The owner starts a robot vacuum cleaner, or sends it home, by two keys side by side in its top panel. Design what the finger presses, down to the switches. x is to the robot's left and y to its rear, from its centre; z is from the floor.

- Panel opening: x ±25.65, y −78.45 to −70.15, with the outer rear corners rounded by 4.75 mm. The panel's face is at z 76.
- Tact switches at (±13, −74.3), tops at z 63.5. They click at about 2 N after 0.25 mm.
- The switches' board has its upper face at z 62.
- Two deck bosses at (±13, −93) face down at z 65.2. Their 2.2 mm screws come from below, through the board.
- Each key must work alone, return by itself and not rattle.
- 100,000 sets a year.

Separate keys would need springs and guides, so both are moulded in ABS as one piece with an anchor bar. The bar is 3.2 mm thick and fills the space between the board and the bosses; the same two screws hold all three.

Each key hangs on two flexures, 2 mm wide and 1.2 mm thick, with 11.5 mm free. A nib under the key stands 0.3 mm above its switch, so a click takes 0.55 mm of travel. The flexures add about 0.6 N to the switch's 2 N. With the load 15.5 mm from the bar, their roots see 0.6 × 15.5/0.96 = 10 MPa, low enough for ABS to spring back each time.

The keys are cored from below to avoid sink marks on their faces. The web left between the two cores carries the nib. About 0.25 mm of gap parts the keys from the panel at the front and the sides, and their tops stand 0.1 mm above it.

At the rear the gap is 0.88 mm. At the click the flexures have tilted a key by 2.9° (0.05 rad), and at the panel's face, 11.4 mm above them, it has moved 0.58 mm to the rear. With the same gap there as at the front, it would rub on the panel from about half its travel on, press harder than reckoned above and perhaps stick. With 0.88 mm, 0.3 mm remains at the click.

The model, in CadQuery:

```python
"""Keys."""

import cadquery as cq

SIDES = (1, -1)  # left, right
DRAFT = 0.6
CLEAR = {2.2: 2.5, 2.9: 3.2}
PANEL_TOP = 77
DISH_DEPTH = 1
KEY_W = 25.4
KEY_Y = (-78.2, -71)  # leaves room at the rear, where a pressed key tilts toward the panel
KEY_NIB_Y = -74.3  # over the switches
KEY_SCREWS = [(s * 13, -93) for s in SIDES]
KEY_Z = 62
KEY_FLEX_Z = (64, 65.2)


def rounded(w, h, r):
    return cq.Sketch().rect(w, h).vertices().fillet(r)


top, (z0, z1), anchor_y = PANEL_TOP - DISH_DEPTH + 0.1, KEY_FLEX_Z, KEY_SCREWS[0][1]

anchor = (
    cq.Workplane("XY", origin=(0, anchor_y, z1))
    .placeSketch(rounded(38, 6.4, 2))
    .extrude(KEY_Z - z1, taper=DRAFT)
)
screw_holes = (
    cq.Workplane("XY", origin=(0, 0, KEY_Z))
    .pushPoints(KEY_SCREWS)
    .circle(CLEAR[2.2] / 2)
    .extrude(z1 - KEY_Z)
)
anchor = anchor.cut(screw_holes)

outer, front, rear, corner = KEY_W + 0.1, KEY_Y[0] - 0.1, KEY_Y[1] + 0.1, 4.6
key = (
    cq.Workplane("XY", origin=(0, 0, z0))
    .moveTo(0.45, front)
    .lineTo(outer, front)
    .lineTo(outer, rear - corner)
    .tangentArcPoint((outer - corner, rear), relative=False)
    .lineTo(0.45, rear)
    .close()
    .extrude(top - z0, taper=DRAFT)
)

for x in (7, 17):  # flexures
    key = key.union(
        cq.Workplane("XY", origin=(x - 1, anchor_y, z0)).box(
            2, KEY_Y[0] + 0.5 - anchor_y, z1 - z0, centered=False
        )
    )

for x0, x1 in ((1.8, 12.2), (13.8, KEY_W - 3)):  # cored, with a web that presses the switch
    core = (
        cq.Workplane("XY", origin=((x0 + x1) / 2, sum(KEY_Y) / 2, z0))
        .placeSketch(rounded(x1 - x0, KEY_Y[1] - KEY_Y[0] - 2 * 1.3, 1))
        .extrude(top - 1.6 - z0, taper=DRAFT)
        .faces(">Z")
        .edges()
        .fillet(0.8)
    )
    key = key.cut(core)

nib = (
    cq.Workplane("XY", origin=(KEY_SCREWS[0][0], KEY_NIB_Y, z0))
    .rect(1.6, 3)
    .extrude(-0.2)
)
key = key.union(nib)

result = anchor.union(key).union(key.mirror("YZ"))
```
